This folding arm carries one motor of a toy quadcopter. Datum: pivot axis, x toward the motor, z from the ground.

- Post: 6.8 mm; ceiling at z 53. Folds 125° counter-clockwise, seen from above. Stops: a wall at x −5.1, y −6 to −9 when open; the +y flank when folded.
- Motor at x 49: seat z 58.9, three M1.6 on a 9 mm circle; 1.2 N lift, 9.3 mN·m.
- Beneath it: ring-shaped lamp board, 19.2 mm outside, 13.1 inside, 0.8 thick, at z 55.6; light ring on z 56.5.
- Separate cover below z 46; 1.7 mm screws at (28, 1) and (49, 0), the latter clamping a leg's ear at z 47.
- Detent plunger, 3.6 mm square, along x at z 49.3, top slot 5.6 x 1.5 from x 7; spring ends at x 23.5.
- Five wires, motor to hub.
- Guard lug: neck 2.4, head 5.4 x 2.2, ending at x 63.4, z 46 to 52.5.
- 200,000 a year.

Full lift makes only 1.2 x 49 = 59 N·mm at the pivot, so a thin shell will do. I mould it in ABS as a channel open below, which lets wires and plunger be laid in before the cover closes it.

The beam has 1.3 mm walls and tapers from a 15.2 mm hub to 12.6 mm. Its bore gives the post 0.2 mm play. A flat heel at x −5 meets the open stop, and a window in the hub lets the wires in at any angle.

Two ribs, 3.8 mm apart, guide the plunger, and a cross wall takes the spring. A peg hanging into the plunger's slot keeps it in while the arm is off its post.

The pod is 22 mm across. Three 3.8 mm posts lift the motor to z 58.9, clear of the lamp board in its recess. Four ribs end at z 47, on the leg's ear, and carry landing loads into the pod's floor.

CAD program (FreeCAD, mm):

```python
"""Arm CCW."""

import math
import FreeCAD as App
import Part
from FreeCAD import Vector

WALL = 1
DRAFT = 1
PIN_DRAFT = 0.6  # ribs, bosses and bores
FIT = 0.2
LEAD_IN = 0.3
MEDIUM = (1.7, 5, 1.3, 1.9, 3.7, 3.7)
PILOT_DEPTH = 4.7
HEEL = 5
GROOVE_Z = 47
GROOVED_D = 6.9
ARM, ARM_BOTTOM, ARM_SPLIT, ARM_TOP, HUB_R, WRIST, ARM_CHAMFER = 49, 43.8, 46, 52.75, 7.6, 6.3, 1.5
BEAM_WALL, FLOOR_WALL = 1.3, 1.1  # the arm's beam, and the pod's floor
ARM_FACET = [(13, -5), (29, -4.6), (13, 5)]
POD_D = 22
POD_TOP = 56.5
POD_FLOOR = 55.6
LUG, LUG_HEAD, LUG_NECK, LUG_Z = (3.4, 5.4), 2.2, 2.4, (44.2, 52.5)
COVER_SCREW, HEAD_SINK = (28, -1), 1.7
WIRE_HOLE, WIRE_HOLE_AT = 3.6, (4.7, 120)
LEG_Z = 45.7
LEG_EAR = 1.3
LEG_RIBS = [(5, 6.6), (8.1, 4.9)]
RING_BOARD = (19.2, 13.1, 0.8)
PLUNGER = (3.6, 3.6)
PLUNGER_Z = 49.3
SPRING_END = 23.5
KEEPER = (3, 1.1, 2)
KEEPER_X = 10.6
MOTOR_Z, MOTOR_PCD, MOTOR_HOLES, MOTOR_POST = 58.9, 9, (60, 180, 300), 3.8  # outrunner base, 3 x M1.6


def tan(degrees):
    return math.tan(math.radians(degrees))


def polar(r, degrees, x=0):
    return (x + r * math.cos(math.radians(degrees)), r * math.sin(math.radians(degrees)))


def both(half):
    """A symmetric outline from its right half."""
    return [*half, *((-x, y) for x, y in reversed(half) if x)]


def line(a, b):
    return Part.LineSegment(a, b).toShape()


def arc(a, b, c):
    return Part.Arc(a, b, c).toShape()


def outline(points, r=0):
    """The edges of a polygon, its corners rounded to r (one radius, or one for each corner)."""
    corners = [Vector(x, y, 0) for x, y in points]
    radii = r if isinstance(r, tuple) else [r] * len(corners)
    rounds = []
    for a, b, c, radius in zip(corners[-1:] + corners, corners, corners[1:] + corners[:1], radii):
        u, v = (a - b).normalize(), (c - b).normalize()
        half = u.getAngle(v) / 2
        reach = radius / math.tan(half)
        middle = b + (u + v).normalize() * (radius / math.sin(half) - radius)
        rounds.append((b + u * reach, middle, b + v * reach))
    edges = []
    for this, following, radius in zip(rounds, rounds[1:] + rounds[:1], radii):
        if radius:
            edges.append(arc(*this))
        edges.append(line(this[2], following[0]))
    return edges


def oblong(w, h, x=0, y=0):
    return outline([(x - w / 2, y - h / 2), (x + w / 2, y - h / 2), (x + w / 2, y + h / 2), (x - w / 2, y + h / 2)])


def prism(edges, start, end, draft):
    """The outline extruded from one height to another, narrowing on its way by the draft."""
    lean = abs(end - start) * tan(draft)
    spans = [(e.FirstParameter, (e.FirstParameter + e.LastParameter) / 2, e.LastParameter) for e in edges]
    points = [e.valueAt(u) for e, span in zip(edges, spans) for u in span[:2]]
    turn = math.copysign(1, sum(a.cross(b).z for a, b in zip(points, points[1:] + points[:1])))

    def inward(edge, u):
        return Vector(0, 0, turn).cross(edge.tangentAt(u))

    corners = []
    for i, e in enumerate(edges):
        m, n = inward(edges[i - 1], spans[i - 1][2]), inward(e, spans[i][0])
        corners.append(e.valueAt(spans[i][0]) + (m + n) * (lean / (1 + m.dot(n))))
    top = []
    for e, span, a, b in zip(edges, spans, corners, corners[1:] + corners[:1]):
        if isinstance(e.Curve, Part.Circle):
            top.append(arc(a, e.valueAt(span[1]) + inward(e, span[1]) * lean, b))
        else:
            top.append(line(a, b))
    wires = [Part.Wire(edges), Part.Wire(top)]
    wires[0].translate(Vector(0, 0, start))
    wires[1].translate(Vector(0, 0, end))
    return Part.makeLoft(wires, True, True)


def pin(x, y, start, end, d, draft=PIN_DRAFT):
    """A round boss or core pin, d across where it starts."""
    base, way, height = Vector(x, y, start), Vector(0, 0, end - start), abs(end - start)
    if draft:
        return Part.makeCone(d / 2, d / 2 - height * tan(draft), height, base, way)
    return Part.makeCylinder(d / 2, height, base, way)


def boss(x, y, root, tip, d):
    """A drafted boss, d across at its tip."""
    return pin(x, y, root, tip, d + 2 * abs(tip - root) * tan(PIN_DRAFT))


def bore(x, y, mouth, end, d):
    """A straight hole with a lead-in at its mouth."""
    way = math.copysign(1, end - mouth)
    lead_in = pin(x, y, mouth - way * 0.05, mouth + way * (LEAD_IN + 0.1), d + 2 * LEAD_IN + 0.1, 45)
    return pin(x, y, mouth, end, d, 0).fuse(lead_in)


def pilot(x, y, mouth, way, screw, depth=PILOT_DEPTH):
    return bore(x, y, mouth, mouth + way * depth, screw[2])


def grooved_d(z):
    return GROOVED_D - 2 * (z - GROOVE_Z) * tan(PIN_DRAFT)


def arm_plan(t=0):
    """Hub, heel and beam."""
    r, heel, end = HUB_R - t, t - HEEL, ARM - 7
    corner = (heel, math.sqrt(r * r - heel * heel))
    points = [Vector(x, y, 0) for x, y in [(0, -r), (end, t - WRIST), (end, WRIST - t), (heel, r + 0.2), corner]]
    edges = [line(a, b) for a, b in zip(points, points[1:])]
    return edges + [arc(points[-1], Vector(-r, 0, 0), points[0])]


def lug_plan():
    """A barrel on a neck, onto which a blade guard slides."""
    end = ARM + POD_D / 2 + LUG[0]
    half = [(LUG_NECK / 2, end - LUG[0] - 1.5), (LUG_NECK / 2, end - LUG_HEAD), (LUG[1] / 2, end - LUG_HEAD), (LUG[1] / 2, end)]
    return outline([(y, x) for x, y in both(half)], (0, 0, 1, 1, 1, 1, 0, 0))


def arm_form(t=0):
    bevels, beam = [], t * BEAM_WALL / WALL
    for x in (-12, ARM):
        half = HUB_R - (HUB_R - WRIST) * x / (ARM - 7) - ARM_CHAMFER - 0.41 * beam
        section = both([(half + 10, ARM_TOP - 1.18 * beam - 10), (half, ARM_TOP - 1.18 * beam)])
        bevels.append(Part.makePolygon([Vector(x, y, z) for y, z in section + section[:1]]))
    form = Part.makeLoft(bevels, True, True)
    form = form.common(prism(arm_plan(beam), ARM_SPLIT - t, ARM_TOP + 1, DRAFT))
    form = form.fuse(pin(ARM, 0, ARM_SPLIT - t, POD_TOP if not t else POD_FLOOR - t * FLOOR_WALL / WALL, POD_D - 2 * t, DRAFT))
    if not t:
        form = form.fuse(prism(lug_plan(), ARM_SPLIT, LUG_Z[1], DRAFT))
    return form.removeSplitter()


def hub_window():
    """The wires enter the hub here, at any angle of the arm."""
    return prism(outline([(-2.6, 5.3), (-10, 5.3), (-10, -10), (1.5, -10), (1.5, -4), (-2.6, 0)]), ARM_SPLIT - 1, ARM_TOP - 2.3, DRAFT)


def motor_holes():
    return [polar(MOTOR_PCD / 2, angle, ARM) for angle in MOTOR_HOLES]


def make_arm_cw():
    ceiling, channel = ARM_TOP - WALL / 2, (PLUNGER[0] + FIT) / 2
    seat = ARM_BOTTOM + HEAD_SINK + WALL
    arm = arm_form().cut(arm_form(WALL))
    arm = arm.cut(hub_window())
    arm = arm.cut(prism(outline(ARM_FACET), ARM_TOP + 0.1, ARM_TOP - 0.35, 40))
    # the plunger's channel, with its keeper and with the spring's seat at its end
    arm = arm.fuse(prism(oblong(*KEEPER[:2], KEEPER_X), ceiling, PLUNGER_Z + PLUNGER[1] / 2 - KEEPER[2], PIN_DRAFT))
    for side in (1, -1):
        arm = arm.fuse(prism(oblong(SPRING_END - 3.6, 1, SPRING_END / 2 + 2.8, side * (channel + 0.5)), ceiling, PLUNGER_Z - PLUNGER[1] / 2, PIN_DRAFT))
    arm = arm.fuse(prism(oblong(1, 2 * channel + 1, SPRING_END + 0.48, 0), ceiling, PLUNGER_Z - PLUNGER[1] / 2 + 0.1, PIN_DRAFT))
    arm = arm.removeSplitter()
    # bosses for the cover, and the ribs that take the landing load from the leg
    arm = arm.fuse(boss(*COVER_SCREW, ceiling, seat, MEDIUM[5]))
    arm = arm.fuse(boss(ARM, 0, POD_FLOOR - WALL / 2, LEG_Z + LEG_EAR, MEDIUM[5]))
    within = arm_form(WALL / 2)
    for side in (1, -1):
        for x, y in LEG_RIBS:
            rib = prism(oblong(1, 4.6, ARM + x, side * y), POD_FLOOR - WALL / 2, LEG_Z + LEG_EAR, 0.5)
            arm = arm.fuse(rib.common(within))
    arm = arm.removeSplitter()
    arm = arm.cut(pilot(*COVER_SCREW, seat, 1, MEDIUM))
    arm = arm.cut(pilot(ARM, 0, LEG_Z + LEG_EAR, 1, MEDIUM, 1))
    arm = arm.cut(pin(ARM, 0, LEG_Z + LEG_EAR, LEG_Z + LEG_EAR + 6.2, MEDIUM[2] + 0.1, DRAFT))
    # the ring board's recess and the motor's three posts
    arm = arm.cut(boss(ARM, 0, POD_TOP + 1, POD_FLOOR, RING_BOARD[0] + 0.3))
    for x, y in motor_holes():
        arm = arm.fuse(pin(x, y, POD_FLOOR, MOTOR_Z, MOTOR_POST))
    arm = arm.removeSplitter()
    for x, y in motor_holes():
        arm = arm.cut(pin(x, y, MOTOR_Z + 0.1, POD_FLOOR - FLOOR_WALL - 0.01, 1.95, DRAFT))
    arm = arm.cut(pin(*polar(*WIRE_HOLE_AT, ARM), POD_FLOOR - FLOOR_WALL - 0.01, POD_FLOOR + 0.01, WIRE_HOLE, 0))
    arm = arm.cut(bore(0, 0, ARM_TOP - 1.18 * BEAM_WALL, ARM_TOP + 1, grooved_d(ARM_TOP - 1) + FIT))
    return arm.removeSplitter()


result = make_arm_cw().mirror(Vector(0, 0, 0), Vector(0, 1, 0))
Part.show(result)
```
